This part holds a small toy motor, shaft down, on a steel bracket above a worm drive.

Datum: the bracket's top face, z = 0, on the shaft's axis.
- Bracket: 12.4 mm wide, flat to 18.5 mm each side; a central 4.2 mm hole, and M3.5 screw holes 12.7 mm to each side. Screw heads are 6 mm across; the driver's blade is 3 mm.
- Motor: 20.1 mm diameter with flats 15.1 mm apart, 25 mm long; front bearing 6.1 mm × 1.6 mm, shaft 2 mm.
- A separate cap meets the case at z = 20.5 and presses on the motor's rear end at z = 27.6. The cap is 23.2 mm across, 18 mm over its flats, with a bulge 15.2 mm wide reaching x = 10.6. A slot 3.4 mm wide and 9.6 mm high in its back, for two 1.2 mm leads, must be closed below them.
- Stall torque 2.8 mN m with the fuse in circuit; thrust 1.6 N either way.
- No rattle. 50,000 a year.

The worm's alignment depends on the motor's position, so I locate it twice. A 4.1 mm pilot under the floor centres the case in the bracket, and a seat in the floor centres the motor's front bearing. The motor stands on that seat's rim at 2.6 mm, which puts its rear end at 27.6 mm, where the cap presses.

ABS moulding suits the thin, drafted drum, with walls that grow from about 1.2 mm below the rim's lead-in to 1.6 mm at the floor. Draft would leave the motor loose near the top, so four straight ribs, each 0.04 mm too tight, crush as it goes in. The flats carry the torque: each is 13.3 mm long, edge to edge, so 2.8 mN m is about 0.2 N at their edges.

The feet are 1.5 mm thick and end at 18 mm, short of the bracket's bend. A shallow ledge under the cap's bulge reaches 10.6 mm; a 3 mm blade over the screw needs only the space beyond 11.2 mm. The ledge stands 1.6 mm out from the flat, right above a foot, so the mould needs a side slide to shape the gap between them. A tongue rises from the rim into the cap's slot and leaves just the leads' way through the roof.

The part in CadQuery (millimetres):

```python
"""Motor case."""

import math
import cadquery as cq

PITCH = 12.7
DRAFT = 1
MOTOR_D = 20.1
MOTOR_FLATS = 15.1
MOTOR_BOSS_D = 6.1
CASE_D, CASE_FLATS, CASE_H, CASE_FLOOR = 23.2, 18, 20.5, 1.5
CASE_PLAY, CASE_DRAFT, CASE_CORNER = 0.1, 0.5, 2
CASE_FOOT_W, CASE_HOLE, FOOT_BLEND = 10.6, 3.9, 0.5
PILOT_D, PILOT_H, SHAFT_HOLE = 4.1, 0.7, 2.3  # centres the case in the bracket's middle hole, 4.2 with its coat
NOSE_D, NOSE_FLOOR, MOTOR_Z = 8.8, 0.9, 2.6  # the seat of the motor's front bearing, on whose rim the motor stands
CRUSH, CRUSH_R, CRUSH_TOP = 0.04, 0.5, 17  # four ribs in the case and two in the cap leave the motor no play
BULGE_X, BULGE_W, LEDGE_H = 10.6, 15.2, 1.8  # the bulge holds the motor's terminals
CAP_H = 9.6
CASE_LEAN = (CASE_H - CASE_FLOOR) * math.tan(math.radians(CASE_DRAFT))
CASE_ROOM = (MOTOR_D + 2 * (CASE_PLAY + CASE_LEAN), MOTOR_FLATS + 2 * (CASE_PLAY + CASE_LEAN))  # at the seam
CAP_SLOT_W, CAP_SLOT_Y, CAP_SLOT_PLAY = 3.4, 8.9, 0.08


def block(x0, x1, y0, y1, z0, z1, draft=DRAFT):
    """A moulded block that has its full size at z0 and narrows toward z1."""
    return (
        cq.Workplane("XY", origin=((x0 + x1) / 2, (y0 + y1) / 2, z0))
        .rect(abs(x1 - x0), abs(y1 - y0))
        .extrude(z1 - z0, taper=draft)
    )


def turned(*points):
    """A round body from its half section (radius, height)."""
    return cq.Workplane("XZ").polyline(points).close().revolve(360, (0, 0), (0, 1))


def flatted_body(diameter, flats, z0, z1, draft):
    """A flat-sided drum that has its size at z0 and narrows toward z1."""
    less = abs(z1 - z0) * math.tan(math.radians(draft))
    drum = turned((0, z0), (diameter / 2, z0), (diameter / 2 - less, z1), (0, z1))
    sides = (
        cq.Workplane("XZ")
        .polyline([(-flats / 2, z0), (flats / 2, z0), (flats / 2 - less, z1), (less - flats / 2, z1)])
        .close()
        .extrude(diameter, both=True)
    )
    return drum.intersect(sides)


def bulge(z0, z1):
    return (
        block(0, BULGE_X, -BULGE_W / 2, BULGE_W / 2, z0, z1, CASE_DRAFT)
        .edges()
        .filter(lambda e: e.Center().x > 1 and abs(e.Center().z - (z0 + z1) / 2) < 0.1)
        .fillet(0.6)
    )


def cap_slot(less=0.0):
    """The slot in the back of the cap, from its rim up."""
    return block(less - CAP_SLOT_W / 2, CAP_SLOT_W / 2 - less, CAP_SLOT_Y, 3 * CASE_D, 0, CAP_H)


lead_in_r, lean = CASE_ROOM[0] / 2 + 0.2, CAP_H * math.tan(math.radians(CASE_DRAFT))
tongue = turned(
    (lead_in_r, 0), (CASE_D / 2, 0), (CASE_D / 2 - lean, CAP_H), (lead_in_r + lean, CAP_H)
).intersect(cap_slot(CAP_SLOT_PLAY))
rib = turned((0, 1), (CRUSH_R, 1), (CRUSH_R, CRUSH_TOP), (0.1, CRUSH_TOP + 2), (0, CRUSH_TOP + 2))

part = (
    flatted_body(CASE_D + 2 * CASE_LEAN, CASE_FLATS + 2 * CASE_LEAN, 0, CASE_H, CASE_DRAFT)
    .edges()
    .filter(lambda e: abs(e.Center().z - CASE_H / 2) < 1 and abs(e.Center().y) > 1)
    .fillet(CASE_CORNER)
)

# feet
feet = (
    cq.Workplane("XY")
    .slot2D(2 * PITCH + CASE_FOOT_W, CASE_FOOT_W)
    .extrude(CASE_FLOOR)
    .faces(">Z")
    .edges()
    .fillet(0.4)
)
part = part.union(feet)

for side in (-1, 1):  # blends from the feet to the case
    x, out = side * (CASE_FLATS / 2 + CASE_LEAN), side * FOOT_BLEND
    bow = 1 - math.sqrt(0.5)
    blend = (
        cq.Workplane("XZ")
        .moveTo(x - out, CASE_FLOOR - FOOT_BLEND)
        .lineTo(x + out, CASE_FLOOR - FOOT_BLEND)
        .lineTo(x + out, CASE_FLOOR)
        .threePointArc((x + out * bow, CASE_FLOOR + FOOT_BLEND * bow), (x, CASE_FLOOR + FOOT_BLEND))
        .lineTo(x - out, CASE_FLOOR + FOOT_BLEND)
        .close()
        .extrude(CASE_FOOT_W / 2 - 0.5, both=True)
    )
    part = part.union(blend)

part = part.union(bulge(CASE_H - LEDGE_H, CASE_H))
part = part.cut(flatted_body(*CASE_ROOM, CASE_H, CASE_FLOOR, CASE_DRAFT))
part = (
    part.edges(
        cq.selectors.BoxSelector(
            (-8, -CASE_ROOM[0] / 2, CASE_FLOOR - 0.01), (8, CASE_ROOM[0] / 2, CASE_FLOOR + 0.01)
        )
    )
    .fillet(0.5)
)
part = part.cut(flatted_body(*[size + 0.4 for size in CASE_ROOM], CASE_H, CASE_H - 1, 20))  # lead-in

rib_x, rib_y = [size / 2 + CRUSH_R - CRUSH for size in (MOTOR_FLATS, MOTOR_D)]
for x, y in ((rib_x, 0), (-rib_x, 0), (0, rib_y), (0, -rib_y)):
    part = part.union(rib.translate((x, y, 0)))

part = part.union(tongue.translate((0, 0, CASE_H)))

bearing = MOTOR_BOSS_D / 2
part = part.union(
    turned(
        (0, -PILOT_H),
        (PILOT_D / 2 - 0.15, -PILOT_H),
        (PILOT_D / 2, -0.3),
        (PILOT_D / 2, 0),
        (NOSE_D / 2 + 0.1, 0),
        (NOSE_D / 2, MOTOR_Z),
        (0, MOTOR_Z),
    )
)
part = part.cut(
    turned(
        (0, NOSE_FLOOR),
        (bearing, NOSE_FLOOR),
        (bearing + 0.015, MOTOR_Z - 0.3),
        (bearing + 0.3, MOTOR_Z),
        (0, MOTOR_Z),
    )
)
part = part.cut(cq.Workplane("XY").circle(SHAFT_HOLE / 2).extrude(CASE_FLOOR, both=True))
part = part.cut(
    cq.Workplane("XY").rarray(2 * PITCH, 1, 2, 1).circle(CASE_HOLE / 2).extrude(CASE_FLOOR, both=True)
)

result = part
```
